A toothed belt in the base of a gait trainer turns round an idler pulley at its front end. Design what the idler's axle stands on.

Datum: y rearward from the machine's front face, z from the floor. Two welded cross tubes, both from z 18 to 48, face each other at y 265 and y 420. The axle's round foot, 60 in diameter, rests at z 26 with its centre at y 330. An M8 T-slot nut to DIN 508, size 10, holds it from below. For tensioning the axle must shift 12 mm either way along y.

The belt pulls the pulley rearward at z 65 with up to 3.3 kN. A jack screw through the front tube holds against this at z 36, so the seat is left with the tilting moment. Nothing may hang below z 15 except the nut. Yearly need: 80.

The pull and the jack screw are 29 mm apart in height, so what reaches the seat is 3.3 kN · 29 mm = 96 N m of tilt. A flat S235 plate welded between the two tubes takes this in bending.

It is 155 mm long, the gap between the tubes, and 70 wide, a little more than the axle's foot. At 8 mm thick, with its underside at z 18, its top comes to z 26 as asked. If the ends were free to turn, the larger share beside the foot would be 96 · 90 / 155 = 56 N m. Across the slot 60 mm of width remains, or 640 mm³, which gives 87 MPa.

The slot is 10 wide and 42 long. The T-nut is 15 long, which would leave 13.5 mm either way, but its square neck meets the 2 mm radii in the slot's corners first. So the axle can shift 12.3 mm either way, just over the 12 mm asked. One laser cut makes outline and slot; the slot needs no milling because the nut's neck has 0.3 mm of play.

The part in CadQuery (millimetres):

```python
"""Idler seat. y is measured from the machine's front face, z from the plate's underside, which lies 18 above the floor."""

import cadquery as cq

CROSS_W = 60
FRONT_CROSS_Y, CROSS_Y = 235, (450, 800, 1150, 1450, 1730)
IDLER_Y = 330
SEAT_T = 8
T_SLOT = 10

y0, y1 = FRONT_CROSS_Y + CROSS_W / 2, CROSS_Y[0] - CROSS_W / 2

window = (
    cq.Workplane("XY", origin=(0, IDLER_Y, 0))
    .rect(T_SLOT, 42)
    .extrude(SEAT_T)
    .edges("|Z")
    .fillet(2)
)

seat = (
    cq.Workplane("XY", origin=(0, (y0 + y1) / 2, 0))
    .rect(70, y1 - y0)
    .extrude(SEAT_T)
    .cut(window)
)

result = seat
```
